- Closes the lead opening in the floor of a drone's electronics box against spray, and keeps leads off the metal edge.
- Datum: aircraft centre, x rearward. The opening is 112 (x) × 110 mm with R12 corners, centred at x = 144, in a flat plate. The underside round it is free for 9 mm.
- Two plus leads, 11 mm across, pass at a slant side by side along y = 13, and need x 156 to 185. Two minus leads do so along y = -13, from x 140 to 173.
- Thin leads at x = 193: 5 mm at y 20 and -32; 3 mm at y 34 and 0; 4 mm at y ±46. Their plugs are already on.
- No load but the leads' own movement.
- 120 a year.

EPDM stands weather and water, and a self-adhesive sheet 2 mm thick needs no screws. It is laser-cut, so the volume needs no die.

The sheet overlaps the opening by 8 mm all round, which gives the adhesive its land, and its corners follow at R20. The heavy leads cross at a slant in pairs, so each pair gets one slot 11 mm wide rather than two round holes that would bind.

Each thin lead has a hole of its own diameter. A plug wouldn't pass a hole that tight, so a 0.4 mm slit runs from each hole to the rear edge, and the lead is laid in from the side before that edge is stuck down. The slots stay a little open round the slanting leads, so this is a splash barrier, not a watertight gland.

CAD program (OpenSCAD, mm):

```openscad
// Lead grommet. Stuck under the bottom plate's opening: a slot for each pair of battery leads,
// and for each of the others a tight hole, slit to the edge so that its plug stays on.

$fn = 96;

LEAD_OPENING = [112, 110, 12];  // the opening's length, width and corner radius
LEAD_OPENING_X = 144;  // the x of its middle
GROMMET_T = 2;
GROMMET_LAP = 8;
MAIN_LEAD_D = 11;
GROMMET_SLOTS = [[1, 156, 185], [-1, 140, 173]];  // pole, from and to, for plus and for minus
DOWN_X = 193;
DOWN_LEADS = [  // y and diameter
    [20, 5],   // right pump
    [-32, 5],  // left pump
    [34, 3],   // level
    [0, 3],    // pressure
    [46, 4],   // pack 1
    [-46, 4],  // pack 2
];
GROMMET_SLIT = 0.4;
BUS_BOLT = [96, 13];

length = LEAD_OPENING[0];
width = LEAD_OPENING[1];
radius = LEAD_OPENING[2];

module rounded_rectangle(size, r) {
    offset(r = r)
        square([size[0] - 2 * r, size[1] - 2 * r], center = true);
}

module slot(start, end, d) {
    hull()
        for (x = [start + d / 2, end - d / 2])
            translate([x, 0])
                circle(d = d);
}

module grommet() {
    linear_extrude(height = GROMMET_T)
        difference() {
            translate([LEAD_OPENING_X, 0])
                rounded_rectangle([length + 2 * GROMMET_LAP, width + 2 * GROMMET_LAP], radius + GROMMET_LAP);
            for (s = GROMMET_SLOTS)
                translate([0, s[0] * BUS_BOLT[1]])
                    slot(s[1], s[2], MAIN_LEAD_D);
            for (lead = DOWN_LEADS)
                translate([DOWN_X, lead[0]]) {
                    circle(d = lead[1]);
                    translate([0, -GROMMET_SLIT / 2])
                        square([length, GROMMET_SLIT]);
                }
        }
}

grommet();
```
